- Joins three swing chains to one spinning shaft. Datum: the shaft's shoulder, on its axis.
- The shaft is 19.9 mm across down to the shoulder. Below it is a 16 mm spigot, 4 mm long, with two flats 13 mm apart, then an M12 thread with a 24 mm washer and a lock nut.
- Nothing may rise above the shoulder's plane: when the shaft tilts, the swivel's housing comes within 2.5 mm of it.
- Three snap hooks, 120° apart, of 8 mm wire with a 24 mm inside width at the top. They must rock freely. The chains run down to a 510 mm circle about 1.6 m below, leaning out about 7°.
- Pull: 3,900 N at proof, a third on each hook. One child alone puts up to 1,000 N on a single hook.
- Outdoors.
- 3,000 a year, without press dies.

Three equal pulls suggest a triangle. I laser cut it from 5 mm S355 and bend its corners down on a brake, so no press die is needed. It is then tumbled and zinc plated.

With the arms bent down 68°, each chain pulls within about 15° of the arm's own plane. A flat plate would have its hooks cranked over the hole's edge. The hooks bear 57 mm from the axis. At the washer's edge 1,300 N × 45 mm over a section 97 mm wide and 5 mm thick gives 145 MPa, well under the 355 yield.

The bend's inside radius is 15 mm, three thicknesses. The hook holes are 13 mm for the 8 mm wire and countersunk 1 mm on both sides, so the hooks can rock. Their bores lie 7.6 mm clear of the bend, with 9 mm of steel to the rounded tip.

The centre hole is 16.5 mm with flats 13.5 mm apart, and turns with the shaft.

The part in CadQuery (millimetres):

```python
"""Hanger."""

import math
import cadquery as cq


def tan(angle):
    return math.tan(math.radians(angle))


SPIGOT_D = 16
SPIGOT_FLATS = 13
KEY_PLAY = 0.5
HANGER_T, HANGER_INRADIUS, TIP_R = 5, 48, 13
ARM_ROOT, ARM_BEND_R, ARM_ANGLE, BEND_K = 33, 15, 68, 0.43
ARM_HOLE_D, ARM_WEB, ARM_CHAMFER = 13, 9, 1  # for a DIN 5299 snap hook of 8 mm wire to rock in
BEND_ALLOWANCE = math.radians(ARM_ANGLE) * (ARM_BEND_R + BEND_K * HANGER_T)
BEND_END = ARM_ROOT + BEND_ALLOWANCE
ARM_HOLE = 2 * HANGER_INRADIUS - TIP_R - ARM_WEB - ARM_HOLE_D / 2 - BEND_END  # from the bend's end
BEND_AXIS = cq.Vector(ARM_ROOT, 0, -HANGER_T - ARM_BEND_R)
LEGS = 3


def along(angle):
    """The arm's direction after a bend of this angle."""
    return cq.Vector(math.cos(math.radians(angle)), 0, -math.sin(math.radians(angle)))


def outward(angle):
    """The normal of the arm's outside after a bend of this angle."""
    return cq.Vector(math.sin(math.radians(angle)), 0, math.cos(math.radians(angle)))


ARM_FACE = cq.Plane(
    BEND_AXIS + outward(ARM_ANGLE) * (ARM_BEND_R + HANGER_T), along(ARM_ANGLE), outward(ARM_ANGLE)
)  # an arm's outside, from the bend's end


def arm_width(x):
    """An arm's width in the flat, at x from the middle."""
    return 2 * (2 * HANGER_INRADIUS - x) * tan(30)


sections = []
for share in (0, 0.25, 0.5, 0.75, 1):  # the bend narrows with the triangle's sides
    section_plane = cq.Plane(BEND_AXIS, (0, 1, 0), along(share * ARM_ANGLE))
    sections.append(
        cq.Workplane(section_plane)
        .center(0, ARM_BEND_R + HANGER_T / 2)
        .rect(arm_width(ARM_ROOT + share * BEND_ALLOWANCE), HANGER_T)
        .val()
    )
bend = cq.Workplane(obj=cq.Solid.makeLoft(sections))

tip_end = 2 * HANGER_INRADIUS - TIP_R - BEND_END
tip_x = tip_end - TIP_R / 2  # where the round tip meets the straight sides
tip_y = TIP_R * math.sin(math.radians(60))
tip = (
    cq.Workplane(ARM_FACE)
    .moveTo(0, -arm_width(BEND_END) / 2)
    .lineTo(tip_x, -tip_y)
    .threePointArc((tip_end, 0), (tip_x, tip_y))
    .lineTo(0, arm_width(BEND_END) / 2)
    .close()
    .moveTo(ARM_HOLE, 0)
    .circle(ARM_HOLE_D / 2)
    .extrude(-HANGER_T)
    .edges(cq.selectors.RadiusNthSelector(0))
    .chamfer(ARM_CHAMFER)
)
arm = bend.union(tip)

spigot_hole = (
    cq.Workplane("XY")
    .circle((SPIGOT_D + KEY_PLAY) / 2)
    .extrude(-HANGER_T)
    .intersect(cq.Workplane("XY").box(2 * SPIGOT_D, SPIGOT_FLATS + KEY_PLAY, 4 * HANGER_T))
)
hanger = (
    cq.Workplane("XY")
    .polygon(LEGS, 4 * HANGER_INRADIUS)
    .extrude(-HANGER_T)
    .intersect(
        cq.Workplane("XY")
        .transformed(rotate=(0, 0, 60))
        .polygon(LEGS, 4 * ARM_ROOT)
        .extrude(-HANGER_T)
    )
    .cut(spigot_hole)
)
for leg in range(LEGS):
    hanger = hanger.union(arm.rotate((0, 0, 0), (0, 0, 1), leg * 360 / LEGS))

result = hanger
```
